The worktop of a desk riser has a slot near its front edge where a phone or tablet stands upright while charging. Design the liner for it.

The board is 15 mm thick. Its slot has round ends and is 309 × 19 mm right through, with a rebate of 331 × 27 mm, 2 mm deep, at the top face. Devices are up to 270 mm long, 10 mm thick and 1 kg. Charging plugs must reach them from below, with room for three devices at once. A keyboard slides underneath, so stay within 20 mm of the board's underside.

The liner should sit flush, hide the cut edges of the board and wipe clean. 30,000 a year.

The liner hides raw board and holds little weight, so a single ABS moulding is enough, with 2 mm walls throughout and 1° of draft. Its rim is 330 × 26 mm and 2 mm thick: it fills the rebate flush, with 0.5 mm round it, and is taped down.

The body is 308 × 18 mm at the top. Inside, it is 14 mm wide and narrows to 13 mm at the floor, so a 10 mm tablet goes in easily and leans back about 8°. The pocket is 26 mm deep to give the device a hold. With its floor the trough is 28 mm deep, which puts it 13 mm below the board.

Three openings in the floor, 30 × 8 mm at 100 mm spacing, let plugs up from below. They run in the direction of the mould's pull, so no slides are needed. Radii at the floor, 3 mm outside and 1 mm inside, make it easy to wipe.

The part in FreeCAD (millimetres):

```python
"""Trough."""

import math

import FreeCAD as App
import Part
from FreeCAD import Vector

TROUGH_L = 308
TROUGH_W = 18
RIM_L = 330
RIM_W = 26
TROUGH_DEPTH = 28
TROUGH_PORT = (30, 8)
TROUGH_PORT_PITCH = 100
WALL, DRAFT = 2, 1

Z_AXIS = Vector(0, 0, 1)


def slot(length, width, depth):
    """Straight slot along X, from z = 0 down."""
    r = width / 2
    x = length / 2 - r
    wire = Part.Wire([
        Part.LineSegment(Vector(-x, -r, 0), Vector(x, -r, 0)).toShape(),
        Part.Arc(Vector(x, -r, 0), Vector(x + r, 0, 0), Vector(x, r, 0)).toShape(),
        Part.LineSegment(Vector(x, r, 0), Vector(-x, r, 0)).toShape(),
        Part.Arc(Vector(-x, r, 0), Vector(-x - r, 0, 0), Vector(-x, -r, 0)).toShape(),
    ])
    return Part.Face(wire).extrude(Vector(0, 0, -depth))


def drafted_slot(length, width, top, depth, radius):
    """Slot along X that narrows downwards, with a rounded bottom edge."""
    r_top = width / 2
    r_bottom = r_top - depth * math.tan(math.radians(DRAFT))
    x = length / 2 - r_top
    bottom = top - depth

    section = Part.Face(Part.makePolygon([
        Vector(-x, -r_bottom, bottom),
        Vector(-x, r_bottom, bottom),
        Vector(-x, r_top, top),
        Vector(-x, -r_top, top),
        Vector(-x, -r_bottom, bottom),
    ]))
    middle = section.extrude(Vector(2 * x, 0, 0))

    half_cone = Part.makeCone(r_bottom, r_top, depth, Vector(0, 0, bottom), Z_AXIS, 180)
    right = half_cone.rotated(Vector(0, 0, 0), Z_AXIS, -90).translated(Vector(x, 0, 0))
    left = right.rotated(Vector(0, 0, 0), Z_AXIS, 180)

    solid = middle.multiFuse([right, left]).removeSplitter().Solids[0]
    edges = [
        e for e in solid.Edges
        if all(abs(v.Z - bottom) < 1e-4 for v in e.Vertexes)
    ]
    return solid.makeFillet(radius, edges)


rim = slot(RIM_L, RIM_W, WALL)
body = drafted_slot(TROUGH_L, TROUGH_W, -WALL, TROUGH_DEPTH - WALL, 1.5 * WALL)
cavity = drafted_slot(
    TROUGH_L - 2 * WALL, TROUGH_W - 2 * WALL, 0, TROUGH_DEPTH - WALL, WALL / 2
)
port = slot(*TROUGH_PORT, TROUGH_DEPTH)  # for charging cables
ports = [port.translated(Vector(i * TROUGH_PORT_PITCH, 0, 0)) for i in (-1, 0, 1)]

result = rim.fuse(body).cut(cavity)
for p in ports:
    result = result.cut(p)
result = result.removeSplitter()
Part.show(result)
```
